Eighty a year are needed of a small part that lets a foot rail be bolted tightly through a plywood plinth without crushing it.

- The plinth is 12 mm thick and curved, with an inside radius of 382 mm. Its through holes are 12 mm.
- Outside, the flat end of a 16 mm rail post stands against it.
- Inside, a flat M8 washer of 24 mm lies in the hollow of the curve.
- An M8 bolt passes through and is tightened to about 5 kN.
- A person standing on the rail over one post puts 800 N across the part, 66 mm out from the plinth's face.
- The place is 70 mm above a floor that is mopped daily.

The bolt's 5 kN must run from washer to post through metal, because plywood creeps and the rail would work loose. So this is a plain tube, turned from 303 stainless bar, which cuts freely and stands mop water.

Its length is the detail that matters. A flat 24 mm washer bridges the 382 mm curve and stands 12² / (2 × 382) = 0.19 mm off its bottom. The bush is 12.2 mm long, so it meets the washer just as the washer's edges touch the wood. It is faced to suit if the plywood varies.

Outside it is 11.8 mm, which slips into the hole. The 9 mm bore clears the bolt. With 0.3 mm chamfers outside, the end face is 35 mm², so 5 kN gives 143 MPa. Across the wood, 800 N gives 5.6 MPa on average, even if one bush of a post's pair takes it all; its 66 mm lever loads the bush's edge harder, and that is to be tested.

The lever beats a single clamp. 800 N at 66 mm is 53 N·m, while 5 kN on an end face of 5.6 mm radius holds 28 N·m at most. Without help from the rail's other posts, which is not counted here, a post on one bush tips and its joint opens. So each post gets two of these bushes, each with its own bolt and washer, one 30 mm above the other. The pair takes the 53 N·m as 1.8 kN, well inside each bolt's 5 kN, and the bushes become 160 a year. Both are alike, as the curve is the same at both heights.

This needs three changes beside the bush, and without the first two the post still tips:

- The rail's designer is asked to weld a stainless foot, 30 × 54 × 12 mm, to the end of each post, and to cut the post 12 mm shorter. The foot is tapped M8 for both bolts and reaches 12 mm past each, so its top stays 1 mm below the counter's wall. An M8 × 25 bolt goes 10.8 mm into it and doesn't stand out in front.
- The plinth's designer is asked for a second 12 mm hole, 30 mm above each of the present ones.
- The wiring's designer is asked to turn the earth lugs on two of the lower bolts sideways, as their cables would run into the upper bolts' heads.

The part in build123d (millimetres):

```python
"""Foot rail bush; each post has two, one above the other."""

from build123d import *

DRUM_R, WALL_T = 400, 6
LINING_R = DRUM_R - WALL_T
BUSH_EDGE = 0.3
PLINTH_T = 12
FOOT_BUSH_HOLE = 12
BUSH_PLAY = 0.2
POST_BOLT_D = 9
LOW = (Align.CENTER, Align.CENTER, Align.MIN)
Z = Vector(0, 0, 1)


def facing(at, way):
    """A place at a point, with its z along a direction."""
    return Plane(origin=at, z_dir=way).location


def rods(points, way, d, length, mode=Mode.ADD):
    """Round bosses that run from each point along a direction."""
    with Locations(*[facing(p, way) for p in points]):
        return Cylinder(d / 2, length, align=LOW, mode=mode)


def holes(points, way, d, depth):
    return rods(points, way, d, depth, Mode.SUBTRACT)


PLINTH_SEAT_R = LINING_R - PLINTH_T - 0.2
FOOT_BUSH = (FOOT_BUSH_HOLE - BUSH_PLAY, POST_BOLT_D, LINING_R - PLINTH_SEAT_R)


def bush(outside, bore, length, edge):
    with BuildPart() as part:
        Cylinder(outside / 2, length, align=LOW)
        chamfer(part.edges().filter_by(GeomType.CIRCLE), edge)
        if bore:
            holes([(0, 0)], Z, bore, length)
    return part.part


result = bush(*FOOT_BUSH, BUSH_EDGE)
```
